One cross pin joins a clamp's piston rod to its two locking links and carries a roller at each end. All distances are from the pin's middle, the same on both sides.
- Rod end: eye of 8 mm bore, 6 mm wide, swings on the pin.
- Links: 2.7 mm thick, holes of 6.5 mm with 0.2 mm chamfers, inner faces at 3.1 mm. They must stay square and not wander.
- Rollers: 8 mm bore, 5.8 mm wide, centred at 8.8 mm, running on loose 1 mm needles directly on the pin.
- Retaining discs: 4 mm bore, 1.2 mm thick, inner faces at 11.8 mm.
- Housing groove floors at 13.4 mm.
- Load: 3.1 kN on each roller, taken by the links; the eye carries 188 N.
- Greased for life. 1,200 pins a year.

Needles run directly on this pin, so it needs a hard raceway: 100Cr6, turned, hardened and ground. Diameters fall outward in steps, so every part slides on from its own end: 7.97 mm for the eye, 6.515 mm for the links, 5.985 mm for the needles and 4.015 mm for the discs. Overall length is 26 mm, which leaves 0.4 mm to each groove floor.

Links and discs are pressed on to shoulders, which set the side play without measuring.

The weakest section is the link seat at its inner shoulder. Bending there is 3,125 x (8.8 - 4.45) / (π x 6.515³ / 32) = 500 MPa before the notch effect. A ground radius of 0.2 mm softens the corner, and the links' chamfers clear it. The peak in the radii is estimated at 1,160 MPa, to be confirmed by test. Tapers at the steps help the parts on.

The part in build123d (millimetres):

```python
"""Roller pin."""

from build123d import *

PIN_D, PIN_TIGHT, PIN_PLAY, PIN_LEAD = 6, 0.015, 0.03, (0.2, 0.4)  # journals, their fits, and the taper on each step of a pin
PIN_ROOT = 0.2  # ground radius at the pins' loaded steps; the links' chamfers clear it
WEB_W, LINK_T, LINK_PLAY = 6, 2.7, 0.1  # the rod end lies between the links
LINK_HOLES = (4.8, 6.5)
EYE_D = 8
NEEDLE_L = 5.8
NEEDLE_PLAY = 0.015
RETAINER_BORE = 4
RETAINER_T = 1.2
LINK_Y = WEB_W / 2 + LINK_PLAY
ROLLER_Y = LINK_Y + LINK_T + LINK_PLAY
RETAINER_Y = ROLLER_Y + NEEDLE_L + LINK_PLAY
ROLLER_STEPS = [(EYE_D - PIN_PLAY, LINK_Y), (LINK_HOLES[1] + PIN_TIGHT, LINK_Y + LINK_T), (PIN_D - NEEDLE_PLAY, RETAINER_Y), (RETAINER_BORE + PIN_TIGHT, RETAINER_Y + RETAINER_T)]


def pin_section(steps):
    """Alike at both ends; each step has a taper, and a shoulder for what is pressed on the next."""
    half, start, (drop, lead) = [], 0, PIN_LEAD
    for d, end in steps:
        if half and half[-1][0] - d / 2 < PIN_ROOT:  # a low step is all taper
            high = half[-2][0]
            half[-2:] = [(high, start - (high - d / 2) * lead / drop)]
        half += [(d / 2, start), (d / 2, end - lead), (d / 2 - drop, end)]
        start = end
    half = half[1:] + [(0, start)]
    roots = [(d / 2, way * y) for (_, y), (d, _) in zip(steps, steps[1:]) if y < RETAINER_Y for way in (-1, 1)]
    with BuildSketch() as section:
        Polygon(*[(r, -z) for r, z in half[::-1]], *half, align=None)
        fillet([section.vertices().sort_by_distance(root)[0] for root in roots], PIN_ROOT)
    return section.sketch


steps = ROLLER_STEPS

with BuildPart() as pin:
    revolve(Plane.XZ * pin_section(steps), axis=Axis.Z)

result = pin.part
```
